- Drives one arm's belt from the outer of two nested shafts.
- Datum: top end of the outer shaft z = 0, shaft axis.
- Outer shaft: 29.98 mm, smooth. The pulley must sit on it without play and pass 12 N m.
- Inner shaft: 15 mm, turns independently. Its upper bearing, 24 mm outside, ends flush at z = 0. Its outer ring, which begins at 18 mm, has to be kept from rising.
- Belt: HTD 5M, 15 mm wide, centred at z = −6.5; 30 teeth, to match the driven pulley 65 mm away. It is laid on from above, and the driven pulley guides its upper edge.
- Free height: from z = −26, the floor of a 56 mm well, to z = 3, where the next pulley turns.
- High vacuum, 80 °C. Yearly need: 150.

Thirty teeth put the tips at 46.6 mm across and the groove floors at 42.3, which leaves 6 mm of aluminium over a 30 mm bore. There is no room above for a fastening, so it goes below: six fingers, 2 mm thick and 9 high, that a separate clamp ring closes on the smooth shaft. A key would have play.

The only rim is at the bottom, 51 mm across, so the belt drops on from above. It stands 1 mm off the teeth on a 40 mm neck, which lets the belt wander a little in height without rubbing.

The bore stops at the shaft's end. Above it a lip 2 mm thick narrows to 21 mm: it covers the bearing's outer ring and clears its inner ring and the inner shaft. The top ends at z = 2, 1 mm under the next pulley.

The blank is turned from 6061-T6; the grooves and slits are milled.

The part in FreeCAD (millimetres):

```python
"""Outer centre pulley. Its lip keeps the inner shaft's bearings and seal in the outer shaft.
Here z = 0 is the middle of the belt, 6.5 under the top end of the outer shaft."""

import math
import FreeCAD as App
import Part
from FreeCAD import Vector

COLLET_WALL = 2
COLLET_FINGERS = 6
SLIT_W = 3
RING_W = {4: 9, 5: 12, 6: 14}
OUTER_SEAL = (30, 42)
TURN_SHAFT_D = 36
OUTER_SHAFT_D = 25
OUTER_SHAFT_Z = (200, 561)
INNER_SHAFT_D = 15
CLAMPS = {"Turn": (TURN_SHAFT_D, 6), "Outer": (OUTER_SHAFT_D, 5), "Inner": (INNER_SHAFT_D, 5), "Pulley": (OUTER_SEAL[0], 4)}  # shaft and screw: 90, 44, 26 and 32 N m
TURRET_TEETH = 30
OUTER_BELT_Z = 554.5
PITCH = 5
PITCH_LINE = 0.57
GROOVE_R, GROOVE_H, GROOVE_FLARE, GROOVE_TIP = 1.56, 2.16, 7, 0.48  # the floor's radius, the depth, degrees a flank, and the radius at the tips
RIM_T, RIM_H, RIM_NECK = 1.5, 2.2, 40  # on a pulley with the wide face the rim stands off the teeth, on a neck of that diameter
WIDE_BELT = 15
WIDE_FACE = 17
Z_AXIS = Vector(0, 0, 1)


def disc(d, z0, z1):
    return Part.makeCylinder(d / 2, z1 - z0, Vector(0, 0, z0))


def span(width, middle=0):
    return (middle - width / 2, middle + width / 2)


def collet(shaft, z0, z1):
    """Fingers that a clamp ring closes on a shaft."""
    slit = Part.makeBox(3 * COLLET_WALL, SLIT_W, z1 - z0, Vector(shaft / 2 - 1.5 * COLLET_WALL, -SLIT_W / 2, z0))
    slits = [slit.rotated(Vector(), Z_AXIS, i * 360 / COLLET_FINGERS) for i in range(COLLET_FINGERS)]
    return disc(shaft + 2 * COLLET_WALL, z0, z1).cut(slits)


def pitch_r(teeth):
    return teeth * PITCH / (2 * math.pi)


def tip_r(teeth):
    return pitch_r(teeth) - PITCH_LINE


def arc(a, b, c):
    return Part.Arc(a, b, c).toShape()


def line(a, b):
    return Part.LineSegment(a, b).toShape()


def toothed(teeth, face, rims, phase=0):
    """Teeth about z = 0, a groove at the angle phase, and a rim below (-1), above (1) or both."""
    tip = tip_r(teeth)
    middle = tip - GROOVE_H + GROOVE_R  # the centre of the groove's floor arc
    flare = math.radians(GROOVE_FLARE)
    turn = App.Rotation(Z_AXIS, GROOVE_FLARE)

    # One flank and its tip radius, worked out with the flank along x, then turned by the flare
    y = GROOVE_R - middle * math.sin(flare)
    x = math.sqrt((tip - GROOVE_TIP) ** 2 - (y + GROOVE_TIP) ** 2)
    centre = turn.multVec(Vector(x, y + GROOVE_TIP, 0))
    outward = Vector(centre).normalize()
    to_flank = turn.multVec(Vector(0, -1, 0))
    upper = [
        turn.multVec(Vector(middle * math.cos(flare), y, 0)),
        turn.multVec(Vector(x, y, 0)),
        centre + (outward + to_flank).normalize() * GROOVE_TIP,
        centre + outward * GROOVE_TIP,
    ]
    lower = [Vector(p.x, -p.y, 0) for p in upper]

    step = 360 / teeth
    land = App.Rotation(Z_AXIS, step / 2).multVec(Vector(tip, 0, 0))
    following = App.Rotation(Z_AXIS, step).multVec(lower[3])
    groove = [
        arc(lower[3], lower[2], lower[1]),
        line(lower[1], lower[0]),
        arc(lower[0], Vector(middle - GROOVE_R, 0, 0), upper[0]),
        line(upper[0], upper[1]),
        arc(upper[1], upper[2], upper[3]),
        arc(upper[3], land, following),
    ]
    wheel = Part.Wire([e.rotated(Vector(), Z_AXIS, phase + i * step) for i in range(teeth) for e in groove])

    necked = face == WIDE_FACE
    z0, z1 = span(WIDE_BELT if necked else face)
    wheel.translate(Vector(0, 0, z0))
    body = Part.Face(wheel).extrude(Vector(0, 0, z1 - z0))
    if necked:
        body = body.fuse(disc(RIM_NECK, *span(face)))
    for side in rims:
        body = body.fuse(disc(2 * (tip + RIM_H), *span(RIM_T, side * (face + RIM_T) / 2)))
    return body


(shaft, m), lip, root = CLAMPS["Pulley"], OUTER_SHAFT_Z[1] - OUTER_BELT_Z, -WIDE_FACE / 2 - RIM_T
pulley = toothed(TURRET_TEETH, WIDE_FACE, (-1,))
pulley = pulley.fuse(collet(shaft, root - RING_W[m], root))
pulley = pulley.cut(disc(21, root - RING_W[m], WIDE_FACE / 2))
pulley = pulley.cut(disc(shaft, root - RING_W[m], lip))

result = pulley.removeSplitter()
Part.show(result)
```
